- The journal on which one side of a folding drone arm turns, through 92°, about 2,000 times.
- Datum: outer face of a fixed aluminium bracket, 4 mm thick, with a 4.00 mm bore. An axle fills the inner 2 mm of that bore and offers an M2.5 thread on the same axis.
- The arm's side plate is aluminium, 2 mm thick, with a 6.00 mm bore. Its near face runs 1.4 mm from the datum. A spacer ties it to a mirrored plate on the arm's other side, which turns on a sleeve like this one and keeps this plate from moving inward.
- The plate must not slide off, and may float sideways by no more than 0.2 mm.
- Radial load: up to 250 N at the plate.
- It must come out from outside, so that an arm can be changed.
- Grit and damp; 4,000 a year.

The load sits 2.4 mm off the bracket, so the sleeve is bent by 250 x 2.4 = 600 N·mm. I clamp it against the bracket with an M2.5 screw through its 2.7 mm bore. At 1,000 N of preload, acting about 2.8 mm from the shoulder's edge, the joint stays shut.

A pilot 3.98 mm across and 1.8 mm long centres it, and stops 0.2 mm short of the axle. The journal is 5.97 mm, which gives 0.03 mm of running play. Pressure on the side plate is 250/(6 x 2) = 21 MPa. The journal is 3.5 mm long, which leaves the plate 0.1 mm under an 8 mm head that is 0.7 mm thick. The sleeve on the arm's other side leaves as much, so the tied plates float by 0.2 mm in all. That is the whole allowance, so the journal's length may err only downward, by 0.05 mm at most.

Free-cutting steel is turned in one chucking, which keeps pilot and journal concentric. The head keeps the bar's size. Short lead-ins ease both diameters into their bores, and the steel is blackened.

The part in OpenSCAD (millimetres):

```openscad
// Pivot sleeve. The steel journal of one cheek. Its screw clamps it to the bracket, which so takes the arm's load; its head keeps the cheek from sliding off.

$fn = 96;
eps = 0.01;

M25_CLEAR = 2.7;
// the cheeks on their sleeves
PIVOT_D = 6;
RUN_PLAY = 0.03;
END_PLAY = 0.1;
PILOT_D = 4;
PILOT_PLAY = 0.02;
SLEEVE_PILOT_L = 1.8;
SLEEVE_HEAD = [8, 0.7];  // across and high
SLEEVE_LEAD_IN = [0.15, 0.5];  // deep and long
BRACKET_T = 4;
BRACKET_Y = 12.6;
CHEEK_T = 2;
CLAMP_STACK = 32;
CHEEK_Y = CLAMP_STACK / 2;
BRACKET_OUT_Y = BRACKET_Y + BRACKET_T / 2;
JOURNAL_L = CHEEK_Y + CHEEK_T + END_PLAY - BRACKET_OUT_Y;
SLEEVE_TOP = JOURNAL_L + SLEEVE_HEAD[1];

// Radius and height of the corners of a pivot sleeve, from its pilot's tip to its head.
function sleeve_outline() =
    let (
        pilot = (PILOT_D - PILOT_PLAY) / 2,
        journal = (PIVOT_D - RUN_PLAY) / 2,
        head = SLEEVE_HEAD[0] / 2,
        ease = SLEEVE_LEAD_IN[0],
        lead = SLEEVE_LEAD_IN[1]
    )
    [
        [pilot - ease, -SLEEVE_PILOT_L],
        [pilot, lead - SLEEVE_PILOT_L],
        [pilot, 0],
        [journal - ease, 0],
        [journal, lead],
        [journal, JOURNAL_L],
        [head, JOURNAL_L],
        [head, SLEEVE_TOP]
    ];

module sleeve() {
    difference() {
        rotate_extrude()
            polygon(concat([[0, -SLEEVE_PILOT_L]], sleeve_outline(), [[0, SLEEVE_TOP]]));
        translate([0, 0, -SLEEVE_PILOT_L - eps])
            cylinder(d = M25_CLEAR, h = SLEEVE_PILOT_L + SLEEVE_TOP + 2 * eps);
    }
}

sleeve();
```
